Two aluminium castings of an encoder housing need a seal between them against dust, splash and oil mist, at 0 to 40 °C outside and warmer beside the motor. Seen from the shaft's axis, the joint is 56 mm wide from 28.5 mm below to 30 mm above, then narrows to 44 mm at 40 mm above; the opening is a 50 mm circle with a bay 35 mm wide up to 33.6 mm. In the four corners, beyond 21.5 mm both sideways and up or down, the castings touch, drawn together by one M2 screw in each corner; everywhere else a gap of 0.4 mm remains. One goes into each of 6,000 motors a year.

Once the castings touch, they set the gap, and thickness alone sets the squeeze. A 0.5 mm sheet in a 0.4 mm gap is pressed by 20%.

A gasket that filled the joint between the lands would keep the castings from touching. Dry rubber this thin can hardly spread sideways. At 60 Shore A, with a shear modulus of 1 N/mm², the pressure for 20% is about 4 × (1 + S²) × 0.2 N/mm², where S is the band's width over twice its thickness. Such a gasket is 3 mm wide at its narrowest, beside the circle; there that is 8 N/mm², and more where it is wider. Over its 1,140 mm² it takes at least 9 kN, but four M2 screws of class 8.8 give about 3.6 kN. So the band is only 2 mm wide all round the opening: 4 N/mm² on 380 mm² is about 1.5 kN, and the screws draw the castings together. It doesn't reach the lands, so a thin smear of contact adhesive holds it on the cover until the joint is closed.

Nitrile rubber stands the oil mist, and a flat shape with no moulded lip can be cut from sheet with a steel-rule die.

The band follows the opening. Beside the circle it ends 1 mm inside the joint's outer edge, and beside the bay 2 mm short of the touching lands. Without that play a badly laid gasket would be caught between the lands and hold the joint open. The cover's screws lie in the four corners, outside the seal, so the gasket needs no screw holes.

The model, in build123d:

```python
"""Cover gasket."""

from build123d import *

ROOM_D = 50
ROOM_TOP_W = 35
ROOM_TOP_H = 33.6
GASKET_T = 0.5
GASKET_W = 2  # narrow enough for the cover's four M2 screws to press it


def room_outline(more=0):
    """The room in the encoder: round about the disc, with a bay for the leads on top; or a line so much outside it"""
    with BuildSketch() as room:
        Circle(ROOM_D / 2 + more)
        Rectangle(ROOM_TOP_W + 2 * more, ROOM_TOP_H + more, align=(Align.CENTER, Align.MIN))
        fillet([v for v in room.vertices() if v.Y > 1], 1.5 + more)
    return room.sketch


with BuildPart() as gasket:
    with BuildSketch():
        add(room_outline(GASKET_W))
        add(room_outline(), mode=Mode.SUBTRACT)
    extrude(amount=GASKET_T)

result = gasket.part
```
